Once a day this piece turns the hour drum of a flip clock, and it is also the drum's bearing. Distances run outward from the housing's thrust face, in mm: a tapered boss bore, 6.22 to 5.94 across, ends at 13.2; the drum's D-shaped socket, 5.61 across with its flat 2.4 from the axis, runs from 13.4 to a floor at 18.9 that must seat on this part. Inward lies an idler pinion (8 teeth, module 0.5, shifted +0.4), 14 away at −3.2 to 1.1, to be geared 6:1; the minute pinion ends at −2.8, and the housing wall is at 1.2, with the boss standing in from it, 9.5 across. A 3 mm shaft passes through, a jig pin that slides in a 1.5 hole in the housing stands 9.05 from the axis, 45 degrees from the flat, and a forced drum puts 40 N on a tooth. The drum weighs 0.7 N; 50,000 a year.

Wheel, journal and drive end are one acetal moulding, so nothing can slip between the idler and the drum.

The 48 teeth are 3.6 mm wide to bear the 40 N. The boss stands in the way of a plain thick wheel, so the outer face has a recess 20 mm across and 1.2 mm deep, and the rim reaches past the boss. A 2.4 mm web remains. A 9 mm shoulder takes the thrust with 0.1 mm of play.

The journal tapers with the boss's bore and keeps 0.12 mm of play, which also gives the mould its draft. Beyond it the D end is 5.7 mm across, 0.09 mm over its socket, and is pressed in up to the floor.

The shaft's bore is 3.15 mm at its waist, midway along the journal, and widens both ways because a core pin enters from each end. A 1.5 mm hole takes the jig pin, and the gate lies in a dimple on the inner face.

The part in CadQuery (millimetres):

```python
"""Hour wheel. z runs outward, and the housing's thrust face is at z = 8.6 (THRUST)."""

from math import acos, cos, hypot, pi, radians, sin, sqrt, tan
import cadquery as cq

DRIVE_D, DRIVE_FLAT, DRIVE_END = 5.7, 2.45, 27.5  # D-shaped end, pressed home in the drum's socket
SHAFT_BORE = 3.15
DRAFT = 1
PIN_DRAFT = 0.6
POINT = 0.3
DIMPLE_D = 2.2
DIMPLE_H = 0.3
DISC_GATE = (0, 8)
THRUST = 8.6
BOSS_D = 11
BOSS_END = 21.8
PIPE_WAIST = (THRUST + BOSS_END) / 2
HOUR_MESH = (8, 48, 0.5)
HOUR_T = 3.6
HOUR_WEB = 2.4
HOUR_RIM_D = 20
HOUR_SHIFT, HOUR_DEPTH, HOUR_ROOT_R = 0.4, 2.1, 0.2  # shift and tooth depth in modules, and the fillet at the roots
BACKLASH = 0.12
END_PLAY = 0.1
HOUR_Z = -9.5
TIMING_D = 1.5
HOUR_TIMING = (6.4, -6.4)
JOURNAL_D = 6.1


def pin(d, root, tip, draft=PIN_DRAFT):
    """A post or core pin along z, d across at its tip and wider at its root."""
    root_r = d / 2 + abs(tip - root) * tan(radians(draft))
    return (
        cq.Workplane("XZ")
        .polyline([(0, root), (root_r, root), (d / 2, tip), (0, tip)])
        .close()
        .revolve(360, (0, 0, 0), (0, 1, 0))
    )


def rod(d, start, end, at=(0, 0)):
    return cq.Workplane("XY", origin=(*at, start)).circle(d / 2).extrude(end - start)


def drive_end(start, end):
    """The D-shaped end of a pipe."""
    r = DRIVE_D / 2
    y = sqrt(r**2 - DRIVE_FLAT**2)
    return (
        cq.Workplane("XY", origin=(0, 0, start))
        .moveTo(DRIVE_FLAT, y)
        .threePointArc((-r, 0), (DRIVE_FLAT, -y))
        .close()
        .extrude(end - start)
        .faces(">Z")
        .edges()
        .chamfer(POINT)
    )


def teeth(start, end):
    """The wheel of the hour mesh: 20 degree involute teeth, shifted in the pinion's favour."""
    _, n, m = HOUR_MESH
    addendum = 1
    shift, dedendum = -HOUR_SHIFT, HOUR_DEPTH - addendum
    pitch, pressure = n * m / 2, radians(20)
    base, root, tip = pitch * cos(pressure), pitch + (shift - dedendum) * m, pitch + (shift + addendum) * m
    middle = (2 * root + tip) / 3

    def flank(r, side, tooth):
        a = acos(min(1, base / r))
        half = (pi / 2 + 2 * shift * tan(pressure) - BACKLASH) / n + tan(pressure) - pressure - tan(a) + a
        angle = 2 * pi * tooth / n + side * half
        return r * cos(angle), r * sin(angle)

    outline = cq.Workplane("XY", origin=(0, 0, start)).moveTo(*flank(root, -1, 0))
    for i in range(n):
        gap = (2 * i + 1) * pi / n
        outline = (
            outline.threePointArc(flank(middle, -1, i), flank(tip, -1, i))
            .lineTo(*flank(tip, 1, i))
            .threePointArc(flank(middle, 1, i), flank(root, 1, i))
            .threePointArc((root * cos(gap), root * sin(gap)), flank(root, -1, i + 1))
        )
    profile = cq.Face.makeFromWires(outline.close().val())
    roots = [v for v in profile.Vertices() if hypot(v.X, v.Y) < middle]
    profile = profile.fillet2D(HOUR_ROOT_R, roots)
    return cq.Workplane(obj=cq.Solid.extrudeLinear(profile, cq.Vector(0, 0, end - start)))


def journal_d(z):
    return JOURNAL_D - 2 * (z - THRUST) * tan(radians(PIN_DRAFT))


face = -HOUR_Z - HOUR_T
wheel = (
    teeth(face, -HOUR_Z)
    .cut(pin(HOUR_RIM_D, -HOUR_Z, face + HOUR_WEB, DRAFT))
    .cut(rod(DIMPLE_D, face - DIMPLE_H, face + DIMPLE_H, DISC_GATE))
    .cut(rod(TIMING_D, face - 1, -HOUR_Z + 1, (HOUR_TIMING[0], -HOUR_TIMING[1])))
    .union(rod(BOSS_D - 2, face, THRUST - END_PLAY))
)

# The tapered journal that runs in a boss, its D-shaped end, and the bore for the shaft.
wheel = (
    wheel.union(pin(journal_d(BOSS_END), face, BOSS_END))
    .union(drive_end(BOSS_END, DRIVE_END))
    .cut(pin(SHAFT_BORE, face, PIPE_WAIST))
    .cut(pin(SHAFT_BORE, DRIVE_END, PIPE_WAIST))
)

result = wheel
```
